A 1.7 kg servo motor drives a robot's wrist joint by toothed belt and must slide to tension it. This part holds the motor in an aluminium casting. Datum: the motor's axis on the casting's seat, x along the belt, the joint at -x. The seat is a recess from x = -54 to 54 and y = -31.5 to 31.5. The motor hangs below through a window that ends at x = ±33. M5 threads are in the casting at (±40, ±21). The motor has a 50 mm pilot, 3 mm high, and four M5 x 12 screws on a 70 circle at 45 degrees, put in through its 7 mm flange. The pulley begins 15 mm above the seat. Tension comes from an M4 jack screw, against a wall at x = -64. Allow 2 mm of travel each way. Indoors, 400 a year.

Five threads and a sliding fit in little height point to steel: S235 plate, 6.35 mm thick. The motor's screws reach 12 - 7 = 5 mm into it. With a washer and an M5 head on top the stack is 12.35 mm, clear of the pulley at 15.

The plate is 100 x 62.4 mm. In the recess it is guided sideways with 0.3 mm on each side and has 4 mm free at each end. Four slots, 6 mm wide and 4 mm between centres, give the 2 mm of travel each way. They stand outside the window, so the screws clamp on solid metal.

The jack screw's M4 thread enters the end that faces the joint, in the middle of the thickness, 13 mm deep. Turning the screw out pushes the motor away and tightens the belt.

Outline and slots are cut by laser. The 50 mm pilot is bored and the motor's threads are tapped in one set-up, to keep the screws true to the pilot. The pulley is kept square by the plate's lower face, which bears on both the motor's flange and the casting's seat.

The part in build123d (millimetres):

```python
"""Motor plate, drawn upside down: the face on the casting's seat, where the motor enters, is z = 6.35, and the pulley's side is z = 0."""

import math
from typing import NamedTuple
from build123d import *

PITCH = {3: 0.5, 4: 0.7, 5: 0.8, 6: 1, 8: 1.25, 10: 1.5, 12: 1.75}
TAP_DRILL = {3: 2.5, 4: 3.3, 5: 4.2, 6: 5, 8: 6.8, 10: 8.5, 12: 10.2}
CLEAR = {3: 3.4, 4: 4.5, 5: 5.5, 6: 6.6, 8: 9, 10: 11, 12: 13.5}
POINT = 140                             # of the drills on the mill
JIG_POINT = 118                         # of the drills in a jig
UP = Plane.XY
FRONT = Plane((0, 0, 0), (0, 1, 0), (-1, 0, 0))


def polar(r, angle):
    return r * math.cos(math.radians(angle)), r * math.sin(math.radians(angle))


def circle_of(count, d, start=0, at=(0, 0)):
    """A bolt circle."""
    return [(at[0] + x, at[1] + y) for x, y in (polar(d / 2, start + 360 * k / count) for k in range(count))]


def corners(x, y, at=(0, 0)):
    return [(at[0] + sx * x, at[1] + sy * y) for sx, sy in ((1, 1), (-1, 1), (-1, -1), (1, -1))]


class Motor(NamedTuple):
    """AC servo with brake and absolute encoder. Its flange face is z = 0, its shaft points to -z, its sockets to +x."""
    frame: float
    flange_t: float
    length: float
    cap_d: float
    cap_l: float
    pilot: float
    pilot_h: float
    pcd: float
    bolt: int
    shaft: float
    shaft_l: float
    key: float
    keyway: float       # depth of the DIN 6885 keyway in a hub
    end_screw: int
    torque: float       # rated, N m; the peak is three times that
    kg: float
    rotor_d: float      # at the air gap
    stator_d: float
    stator_z: tuple     # over its end windings
    brake_z: tuple

    @property
    def bolts(self):
        return circle_of(4, self.pcd, 45)

    @property
    def shoulder(self):
        return self.pilot_h + 2


SMALL = Motor(60, 7, 106, 0, 32, 50, 3, 70, 5, 14, 30, 5, 2.3, 5, 1.27, 1.7, 33, 53, (13, 73), (75, 93))
BAY_R = 31.5
MOTOR_PLATE_L = 100
MOTOR_PLATE_T = 6.35
MOTOR_PLATE_SCREWS = corners(40, 21)
SLOT_L = 4


def outline(points):
    """A polygon; a third number rounds that corner."""
    face = Face(Wire.make_polygon([p[:2] for p in points]))
    for x, y, r in (p for p in points if len(p) == 3):
        face = face.fillet_2d(r, [face.vertices().sort_by_distance((x, y, 0))[0]])
    return face if face.normal_at().Z > 0 else -face


def turned(profile, on=UP, at=(0, 0)):
    """A solid of revolution through (radius, height) corners."""
    return on.location * Pos(*at) * Solid.revolve(Plane.XZ * outline(profile), 360, Axis.Z)


def cut(*solids):
    add(list(solids), mode=Mode.SUBTRACT)


class Bore(NamedTuple):
    """A round seat or spot face."""
    name: str
    d: float
    top: float
    floor: float
    at: tuple = (0, 0)
    lead: float = 0

    def solids(self, point):
        r, mouth = self.d / 2, self.d / 2 + self.lead
        wall = [(r, self.top - self.lead), (mouth, self.top)] if self.lead else []
        return [turned([(0, self.floor), (r, self.floor), *wall, (mouth, self.top + 1), (0, self.top + 1)], at=self.at)]


class Holes(NamedTuple):
    """kind: drill, ream, tap, or sink for a flat counterbore. depth is that of the full size."""
    name: str
    kind: str
    d: float
    spots: list
    top: float
    depth: float
    countersink: float = 0

    @property
    def drill(self):
        return {"tap": TAP_DRILL.get(self.d), "ream": round(self.d - (0.1 if self.d < 13 else 0.5), 1)}.get(self.kind, self.d)

    @property
    def drilled(self):
        return self.depth + {"tap": 1.6 * PITCH.get(self.d, 0), "ream": 1}.get(self.kind, 0)

    def solids(self, point):
        cone = 0 if self.kind == "sink" else self.drill / 2 / math.tan(math.radians(point / 2))
        end = self.top - self.drilled
        full = end if self.kind == "ream" and point == JIG_POINT else self.top - self.depth
        pilot = [(self.drill / 2, z) for z in sorted({end, full}) if self.drill < self.d]
        mouth = [(self.d / 2, self.top - (self.countersink - self.d) / 2), (self.countersink / 2 + 1, self.top + 1)] if self.countersink else [(self.d / 2, self.top + 1)]
        profile = [(0, end - cone), *pilot, (self.d / 2, full), *mouth, (0, self.top + 1)]
        return [turned(profile, at=spot) for spot in self.spots]


class Side(NamedTuple):
    """What is machined from one side of a piece: on the mill, or in a drill jig."""
    plane: Plane
    features: list
    jig: bool = False


def machine(*sides):
    for side in sides:
        for feature in side.features:
            cut(*(side.plane.location * s for s in feature.solids(JIG_POINT if side.jig else POINT)))


def moved(plane, *origin):
    return Plane(origin, plane.x_dir, plane.z_dir)


MOTOR_PLATE_HOLES = Side(UP, [Bore("motor pilot", SMALL.pilot, MOTOR_PLATE_T, -0.5, lead=0.5), Holes("motor screws", "tap", SMALL.bolt, SMALL.bolts, MOTOR_PLATE_T, MOTOR_PLATE_T + 2)])
JACK_HOLE = Side(moved(FRONT, 0, 0, MOTOR_PLATE_T / 2), [Holes("jack screw", "tap", 4, [(0, 0)], MOTOR_PLATE_L / 2, 13)], jig=True)


def motor_plate_flat():
    with BuildSketch() as s:
        RectangleRounded(MOTOR_PLATE_L, 2 * BAY_R - 0.6, 6)
        Circle(SMALL.pilot / 2 - 1, mode=Mode.SUBTRACT)
        with Locations(*MOTOR_PLATE_SCREWS):
            SlotCenterToCenter(SLOT_L, CLEAR[5] + 0.5, mode=Mode.SUBTRACT)
    return s.sketch.face()


with BuildPart() as p:
    extrude(motor_plate_flat(), MOTOR_PLATE_T)
    machine(MOTOR_PLATE_HOLES, JACK_HOLE)

result = p.part
```
